Wheel rim for a 1/10 scale competition crawler, with tyres that drivers change without glue. Distances run outboard from the wheel's middle plane.

- Two tyre beads: 55.9 mm inside diameter, each 3 mm thick when free, with outer faces 25.7 mm apart.
- A firm foam ring inside the tyre: 55 mm inside diameter, 15 mm wide, centred on the middle plane.
- A clamp ring on each side, 64 mm outside and 44 mm inside, drawn together by six M2.5 screws on a 24.9 mm radius.
- The drive hexagon, 12 mm across flats, ends at 1.5. An M4 thread runs on from it for a nut and a 9 mm washer.
- Front wheels also carry a brass weight, 38 mm across with an 18 mm bore. It ends at -3 and has three M3 threads on a 14.5 mm radius.
- 4 N m of drive, 69 N of wheel load; scraped on rock, wet and muddy.
- 400 a year.

The rim takes knocks and scrapes and has to drive through a hexagon, so I turn it from acetal, which is tough and doesn't corrode, then drill it and mill the hexagon.

It is 25.3 mm wide. At each edge is a 55.9 mm seat, 2.6 mm wide, against a 62 mm rib. Between the ribs, a 55 mm well, 15 mm wide, holds the foam ring. The 3 mm bead is squeezed by 0.4 mm before the ring meets the rim. The six screws run right through the wall, so the rings pull on each other and the plastic needs no threads.

An 8 mm web carries the hub. The hexagon is 12.1 mm wide and engages for 6 mm. At 4 N m its flats press with 4000 / (6 x 3 x 6 x 2) = 19 MPa on average, well within acetal's strength. That leaves 3.5 mm of web under the nut. A 17.9 mm boss centres the brass weight, with three 3.2 mm holes for its screws. Six 9 mm holes lighten the web.

CAD program (build123d, mm):

```python
"""Rim. The beads lie on its two seats, and the rings press them against its ribs"""

import math
from build123d import *

def polar(r, degrees, at=(0, 0)):
    return at[0] + r * math.cos(math.radians(degrees)), at[1] + r * math.sin(math.radians(degrees))


def ring_of(r, count, first=0, at=(0, 0)):
    return [polar(r, first + k * 360 / count, at) for k in range(count)]


TRACK = 209
M3_CLEAR, M25_CLEAR = 3.2, 2.7
HEX = 12
HEX_X = (98, 106)
BEAD_D, RIM_W, RIM_RIB, RIM_BORE, BEAD_W, WELL_D, WELL_W = 55.9, 25.3, 62, 44, 2.6, 55, 15  # 2.2 inch bead seat
WEB, WEB_PILOT, HUB_HOLE = (-3, 5), 1.5, 4.2  # from the wheel's middle
RING_SCREWS, WEB_HOLES, WEB_HOLE_D, WEIGHT_SCREWS = ring_of(24.9, 6), ring_of(16, 6), 9, ring_of(14.5, 3, 30)
WEIGHT_BORE = 18


def discs(*places):
    """Circles (x, y, diameter) as one sketch."""
    with BuildSketch() as sketch:
        for x, y, d in places:
            with Locations((x, y)):
                Circle(d / 2)
    return sketch.sketch


def hexagon(flats, corner=0):
    with BuildSketch() as sketch:
        RegularPolygon(flats / 2, 6, major_radius=False)
        if corner:
            fillet(sketch.vertices(), corner)
    return sketch.sketch


def half_section(start, outside, inside=(), edge=0.3):
    """A turned piece's half section: steps (diameter, end level) from start on; every edge that faces an end is chamfered."""
    def side(steps, sign):
        levels, sizes, points = [start, *(z for _, z in steps)], [sign * d / 2 for d, _ in steps], []
        for k, r in enumerate(sizes):
            for z, way, others in ((levels[k], 1, sizes[:k][::-1]), (levels[k + 1], -1, sizes[k + 1:])):
                proud = r and all(r > other for other in others)
                c = min(edge, (levels[k + 1] - levels[k]) / 3, (r - others[0]) / 3 if others else edge) if proud else 0
                c = math.floor(c * 20 + 1e-6) / 20
                points += [(abs(r - c), z), (abs(r), z + way * c)][::way] if c else [(abs(r), z)]
        return points
    with BuildSketch(Plane.XZ) as sketch:
        Polygon(*side(inside or [(0, outside[-1][1])], -1)[::-1], *side(outside, 1), align=None)
    return sketch.sketch


def layer(sketch, low, high, mode=Mode.ADD, plane=Plane.XY):
    """Extrudes a sketch between two levels."""
    extrude(plane.offset(low) * sketch, high - low, dir=plane.z_dir, mode=mode)


def holes(places, d, low, high, plane=Plane.XY):
    layer(discs(*[(*place, d) for place in places]), low, high, Mode.SUBTRACT, plane)


HUB_FACE = HEX_X[1] - TRACK / 2

half = RIM_W / 2
with BuildPart() as rim:
    revolve(half_section(-half, [(BEAD_D, BEAD_W - half), (RIM_RIB, -WELL_W / 2), (WELL_D, WELL_W / 2), (RIM_RIB, half - BEAD_W), (BEAD_D, half)],
                         [(RIM_BORE, WEB[0]), (HUB_HOLE, WEB[1]), (RIM_BORE, half)], edge=0.5), Axis.Z)
    layer(discs((0, 0, WEIGHT_BORE - 0.1)), WEB[0] - WEB_PILOT, WEB[0])
    layer(Rot(0, 0, 30) * hexagon(HEX + 0.1, 1.05), WEB[0] - WEB_PILOT, HUB_FACE, Mode.SUBTRACT)
    holes(RING_SCREWS, M25_CLEAR, -half, half)
    holes(WEB_HOLES, WEB_HOLE_D, *WEB)
    holes(WEIGHT_SCREWS, M3_CLEAR, *WEB)

result = rim.part
```
